- Four of these keep a cargo drone's landing skids off hard ground.
- Each sits on a straight, level tube of 25.4 mm diameter, whose axis is 23 mm above the floor.
- Its middle is 43 mm from the start of the tube's bend, where a soft foam sleeve of 46 mm diameter begins. The sleeves touch the ground first; the pad should take over once they have given about 3 mm.
- Load: up to 240 N each with the aircraft standing loaded, more for a moment on landing.
- It must be replaceable without taking the skid apart, and must not turn on the tube.
- Mud, sun, rain, stony ground.
- 2,000 a year.

To take over after 3 mm, the sole must stand 20 mm below the tube's axis. That makes the pad a ring with a foot. The ring is 34 mm across, about 4 mm thick, and its bore matches the tube, so that it can be glued and won't turn.

A 2 mm slit runs down through the foot. It lets a worn pad be pulled open and a new one sprung over the tube from the side. The foot is 12 mm wide and 22 mm long; between slit and rounded edges its sole keeps 6 x 22 mm of flat. At 240 N that is 1.8 MPa, which solid rubber carries.

EPDM stands sun and water. The section is the same all along, so a simple two-part mould makes it, with several cavities for 2,000 a year.

The model, in CadQuery:

```python
"""Skid pad. A slit rubber ring with a foot, along z. The tube's axis is the z axis, and the ground lies toward -y."""

import cadquery as cq

SKID_D = 25.4
PAD_L = 22
PAD_D = 34
PAD_FOOT = 20

foot = (
    cq.Workplane("XY")
    .box(12, PAD_FOOT, PAD_L)
    .edges("|Z and <Y")
    .fillet(2)
    .translate((0, -PAD_FOOT / 2, 0))
)
bore = cq.Workplane("XY").circle(SKID_D / 2 + 0.02).extrude(PAD_L / 2, both=True)
slit = cq.Workplane("XY").box(2, PAD_D + 10, PAD_L).translate((0, -(PAD_D + 10) / 2, 0))

result = (
    cq.Workplane("XY")
    .circle(PAD_D / 2)
    .extrude(PAD_L / 2, both=True)
    .union(foot)
    .cut(bore)
    .cut(slit)
)
```
